Drilling chips climb toward the lower spindle bearing of a bench drill, whose 47 mm outside diameter is open to below. The bearing has its own thin shields, but they should not be struck by swarf.

Design a guard that turns with the spindle. Measured upwards from the spindle's nose face, there is a seat 21.95 mm in diameter from 0 to 6 mm, which ends at a 24 mm shoulder. The quill's end face is at 24 mm, and the top of the drill chuck, 42 mm across, 7 mm below the nose. Speed is up to 3,300 rpm, with chips and cutting oil about. The part carries no load but its own. It stays on for life. Quantity: 2,000 a year.

A plain disc does only part of the job: it shades the bearing from straight below and throws chips outward. At 45 mm it covers the 47 mm opening to within 1 mm all round, seen from below, and stands out past the chuck's top. But its top lies 18 mm below the quill's end face, and chips that fly in through this gap from the side can still strike the bearing's shields. So the ring has a rim on its top, 45 mm outside and 39 mm inside, that rises to 23 mm above the nose. This leaves 1 mm below the quill, where only fine chips can still get in, and 4 mm all round the spindle, which is up to 31 mm thick there.

The disc is 6 mm thick, the length of the seat, so that it ends flush with the nose and leaves the 7 mm gap above the chuck free. The bore is 22 mm. The 0.05 mm of play on the seat is room for a retaining adhesive, and the shoulder sets the height. Glue is the weak point, as heat or solvent can loosen it; but the ring weighs only about 110 g and carries nothing.

Being round, it stays balanced at 3,300 rpm. I use free-cutting steel 11SMnPb30 from 45 mm bar, blackened. The outer edges have 1 mm chamfers, since fingers come near when tools are changed.

The model, in CadQuery:

```python
"""Chip ring."""

import cadquery as cq

RING_D, RING_BORE, RING_T = 45, 22, 6
RIM_BORE, RIM_TOP = 39, 23  # the rim ends 1 mm below the quill

ring = (
    cq.Workplane("XY")
    .circle(RING_D / 2)
    .extrude(RIM_TOP)
    .edges("%CIRCLE")
    .chamfer(1)
    .faces(">Z")
    .workplane()
    .cboreHole(RING_BORE, RIM_BORE, RIM_TOP - RING_T)
    .edges("%CIRCLE")
    .edges(cq.selectors.RadiusNthSelector(0))
    .chamfer(0.5)
)

result = ring
```
